- The fixed body of a direct-drive rotor motor on a spraying drone: it carries stator and bearings. 16,000 a year.
- Datum: centre of the underside, z up.
- Mount below: flat, from x = −66 to 45 and 84 mm wide, with a central recess 42.1 mm across and 2 mm deep, and clearance holes for M6 on an 80 mm circle at 60, 120, 240 and 300°.
- Bearings: two, 42 mm outside and 12 mm wide, at z = 16 to 28 and 46 to 58, pushed in from below with an 18 mm spacer between, and a second one below them that stands 2 mm deep in the mount's recess.
- Stator: bore 96 mm, from z = 22 to 52; windings reach down to z = 17. The gap to the magnets is 0.6 mm.
- Rotor: a 150 mm ring starts at z = 18. A 26 mm hub nose comes down to z = 58. Six windows in the rotor's top, between radius 40 and 60 mm, are open to the rain.
- Three 8.9 mm leads, 14 mm apart, leave toward −x from a terminal block under the windings: x = −60 to −54, 38 mm wide, z = 4 to 18.
- Some motors carry a guard: two M4 at radius 64, at 90 and 120° on either hand.
- Load: 540 N upward through the upper bearing's outer ring; 40 N m of torque.
- Rain, dust, spray.

With only 0.6 mm between stator and magnets, the bearing bore and the stator's seat must share one axis. I cast both into one piece and turn them. At 16,000 a year a pressure die pays, and A380 fills the thin ribs.

A central tower, 51 mm across, holds the bearings with about 4.5 mm of wall. Six ribs tie it to the ring that carries the stator. Their outer ends taper from radius 47 to 46.1 mm, so they still run into the ring at their tops, where its inner face lies at 45.4. Ribs 1 mm shorter would fall up to 0.26 mm short of it above z = 33, a slit too thin to cast. At the top the bore steps in to 36 mm. This lip is 3 mm thick and takes the lift: 540 N over π × 42 × 3 = 396 mm² is 1.4 MPa in shear. It also surrounds the rotor's 26 mm nose, so spray has to turn corners to reach the bearing.

The floor is 3 mm thick, with radial ribs and ten vent holes between them. The rim stands 15 mm high, 3 mm short of the turning ring, and has a 41 mm gap for the leads.

The vents all lie outside the stator's ring. Inside it, rain through the rotor's windows would leave about 0.19 litres standing in the six pockets round the tower if their floor were closed. So each pocket has a groove in the underside, 6 mm wide and 8 mm high, from radius 42 to 54 mm at ±15, ±75 and ±135°; it leads under the ring into a vent hole.

The M6 threads are 11 mm deep in cast bosses and closed at the top. Four M4 holes let a guard go on either hand, so one casting serves every arm.

CAD program (CadQuery, mm):

```python
"""Motor base."""

from math import cos, radians, sin, tan
import cadquery as cq

SIDES = (1, -1)


def slope(angle):
    return tan(radians(angle))


def polar(radius, angle):
    return (radius * cos(radians(angle)), radius * sin(radians(angle)))


def tub(width, height, start, end, inset, x=0):
    """A rectangle that is drawn in by inset on every side between two heights."""
    return (
        cq.Workplane("XY", origin=(x, 0, start))
        .rect(width, height)
        .workplane(offset=end - start)
        .rect(width - 2 * inset, height - 2 * inset)
        .loft(ruled=True)
        .val()
    )


def turned(profile):
    """Revolves a profile of (radius, height) about the Z axis."""
    return cq.Workplane("XZ").polyline(profile).close().revolve(360, (0, 0, 0), (0, 1, 0))


def post(at, d, length, draft, along=(0, 0, 1)):
    """A round post that narrows toward its end by the draft."""
    return cq.Solid.makeCone(d / 2, d / 2 - length * slope(draft), length, cq.Vector(*at), cq.Vector(*along))


def ring(solid, radius, start, angle, count):
    """Copies of a solid, turned about the Z axis."""
    return cq.Workplane("XY").polarArray(radius, start, angle, count).eachpoint(lambda loc: solid.moved(loc))


MOTOR_PCD = 80
MOTOR_SCREW_ANGLES = (60, 120, 240, 300)
BEARING_D = 42
BEARING_W = 12
PILOT_DEPTH = 2
GUARD_ANGLE = 105
GUARD_SCREW_R = 64
PHASE_PITCH = 14
PHASE_WINDOW = 2 * PHASE_PITCH + 13
MOTOR_D, BASE_FLOOR, BASE_RIM = 150, 3, 15
TOWER_D, TOWER_TOP, TOWER_LIP = 51, 61, 36
SPACER_L = 18
BEARING_Z = (SPACER_L - PILOT_DEPTH, 2 * SPACER_L - PILOT_DEPTH + BEARING_W)
STACK_TOP = BEARING_Z[1] + BEARING_W
STATOR_BORE = 96
STATOR_Z = 22
STATOR_H = 30
TOWER_BORE = BEARING_D - 0.02
# position, diameter, depth, kind
BASE_TAPS = [((*polar(MOTOR_PCD / 2, angle), 0), 6, 11, "blind") for angle in MOTOR_SCREW_ANGLES]
BASE_TAPS += [((*polar(GUARD_SCREW_R, side * (GUARD_ANGLE + turn)), 0), 4, 10, "through") for side in SIDES for turn in (-15, 15)]


def base_casting():
    seat, rim, top = STATOR_BORE / 2, MOTOR_D / 2, STATOR_Z + STATOR_H
    base = turned([
        (0, 0), (rim, 0), (rim - 0.5, BASE_RIM), (rim - 2.8, BASE_RIM), (rim - 3.5, BASE_FLOOR),
        (seat + 2.6, BASE_FLOOR), (seat + 1.9, STATOR_Z + 0.4), (seat + 0.9, STATOR_Z + 0.4),
        (seat + 0.3, top), (seat - 2.3, top), (seat - 3.5, BASE_FLOOR),
        (TOWER_D / 2 + 0.8, BASE_FLOOR), (TOWER_D / 2 - 0.6, TOWER_TOP), (0, TOWER_TOP),
    ])
    base = base.union(ring(tub(24, 4.4, BASE_FLOOR, 38, 0.9), 35, 0, 360, 6))
    base = base.union(ring(tub(24, 3.4, BASE_FLOOR, BASE_RIM - 2, 0.55), 61, -150, 300, 11))
    base = base.cut(ring(post((0, 0, BASE_FLOOR), 16, BASE_FLOOR, 6, (0, 0, -1)), 61, -135, 270, 10))
    for start in (15, -135):  # grooves drain the pockets round the tower, under the stator's ring into the vents
        base = base.cut(ring(tub(12, 6, 0, 8, 0.2), 48, start, 120, 3))
    for angle in MOTOR_SCREW_ANGLES:
        lug = tub(7.5, 11.6, 0, 17.5, 0.75, MOTOR_PCD / 2 + 3.5)
        base = base.union(cq.Workplane(obj=lug).rotate((0, 0, 0), (0, 0, 1), angle))
    for at, d, depth, kind in BASE_TAPS:
        base = base.union(post(at, 2 * d, depth + 7 * (kind == "blind"), 2.5))
        base = base.cut(post(at, 0.78 * d, 2 * d, 1.5))
    base = base.cut(cq.Workplane(obj=tub(14, PHASE_WINDOW, BASE_FLOOR, BASE_RIM, -0.7, 2 - rim)))
    cored = BEARING_D / 2 - 0.3
    return base.cut(turned([
        (0, 0), (cored, 0), (cored - 1.3, STACK_TOP - 0.4), (TOWER_LIP / 2 + 0.3, STACK_TOP - 0.4),
        (TOWER_LIP / 2, TOWER_TOP), (0, TOWER_TOP),
    ]))


BASE_BORE = [(TOWER_BORE / 2 + 0.5, 0), (TOWER_BORE / 2, 0.5), (TOWER_BORE / 2, STACK_TOP)]
BASE_SEAT = [(STATOR_BORE / 2 - 0.5, STATOR_Z + STATOR_H), (STATOR_BORE / 2, STATOR_Z + STATOR_H - 1), (STATOR_BORE / 2, STATOR_Z), (STATOR_BORE / 2 + 3, STATOR_Z)]

base = (
    base_casting()
    .cut(turned([(0, 0), *BASE_BORE, (0, STACK_TOP)]))
    .cut(turned([*BASE_SEAT, (BASE_SEAT[-1][0], BASE_SEAT[0][1])]))
)
for at, d, depth, kind in BASE_TAPS:
    base = base.cut(cq.Workplane("XY", origin=at).circle(d / 2).extrude(depth))

result = base
```
